- Skin of a weight bench's back cushion, wiped with disinfectant every day.
- It is stretched over a finished core of foam on a plywood board: about 961 mm long, 296 mm wide and 61.5 mm thick, with the top edge rounded to 12 mm.
- The board forms the core's underside and is 282 mm wide. The cover is stapled to it.
- Steel flats up to 216 mm wide are screwed across the underside and must sit on bare wood.
- The finished cushion may be at most 300 mm wide.
- Bare shoulders slide on the top face.
- 2,000 a year, cut and sewn.

Vinyl leathercloth, 1 mm thick, wipes clean and stretches round the corners. It brings the cushion to 298 mm wide and 63.5 mm thick.

The cover is a top panel sewn to a side band. I put that seam 12 mm below the top face, where the rounded edge has nearly become the side. There no shoulder rubs on the stitches, and sweat doesn't lie in them.

Underneath, the cover turns in over the board by 20 mm all round and leaves the middle open. That is enough for a row of staples with cloth on both sides of it. The opening is about 242 mm wide at the middle, so the 216 mm flats lie on wood, and no cloth is trapped under them to creep and slacken the screws.

The model, in FreeCAD:

```python
"""Back cover."""

import math

import FreeCAD as App
import Part
from FreeCAD import Vector

PAD_T = 63.5
COVER = 1
WRAP = 20
BACK_PLAN = [(22.5, 135, 42), (190, 149, 1200), (720, 149, 900), (973, 110, 48), (989, 0, 350)]  # x, half width, radius
BACK_TOP_EDGE, EDGE, SEAM_DROP, SEAM_R = 13, 7, 12, 0.8


def outline(corners):
    """A closed wire from corners (x, y, radius)."""
    points = [Vector(x, y, 0) for x, y, _ in corners]
    arcs = []
    for i, (_, _, r) in enumerate(corners):
        point = points[i]
        before = (points[i - 1] - point).normalize()
        after = (points[(i + 1) % len(points)] - point).normalize()
        inward = (before + after).normalize()
        half = before.getAngle(after) / 2
        reach = r / math.tan(half)
        arcs.append((point + before * reach, point + inward * (r / math.sin(half) - r), point + after * reach))
    edges = []
    for i, arc in enumerate(arcs):
        edges.append(Part.makeLine(arcs[i - 1][2], arc[0]))
        edges.append(Part.Arc(*arc).toShape())
    return Part.Wire(edges)


def set_in(wire, inset):
    face = Part.Face(wire)
    return face.makeOffset2D(-inset) if inset else face


plan = outline([(x, -y, r) for x, y, r in BACK_PLAN if y] + BACK_PLAN[::-1])


def pad(inset):
    """The cushion's shape, set in by inset."""
    body = set_in(plan, inset).extrude(Vector(0, 0, PAD_T - 2 * inset))
    body.translate(Vector(0, 0, inset - COVER))
    top = max(body.Faces, key=lambda f: f.CenterOfMass.z)
    body = body.makeFillet(BACK_TOP_EDGE - inset, top.Edges)
    bottom = min(body.Faces, key=lambda f: f.CenterOfMass.z)
    return body.makeFillet(EDGE - inset, bottom.Edges)


def sewn(inset):
    # Where the top panel is sewn to the sides.
    path = plan.translated(Vector(0, 0, PAD_T - COVER - SEAM_DROP))
    first = path.Edges[0]
    start = first.valueAt(first.FirstParameter)
    along = first.tangentAt(first.FirstParameter)
    circle = Part.Circle(start, along, SEAM_R + inset)
    circle.XAxis = along.cross(Vector(0, 0, 1))  # the circle starts outside the pad
    seam = path.makePipeShell([Part.Wire([circle.toShape()])], True, False)
    return pad(inset).cut(seam)


# The bare middle of the board, which the cover's edge surrounds.
window = set_in(plan, EDGE + 1 + WRAP).extrude(Vector(0, 0, 4 * COVER))
window.translate(Vector(0, 0, -2 * COVER))

result = sewn(0).cut(sewn(COVER)).cut(window)
Part.show(result)
```
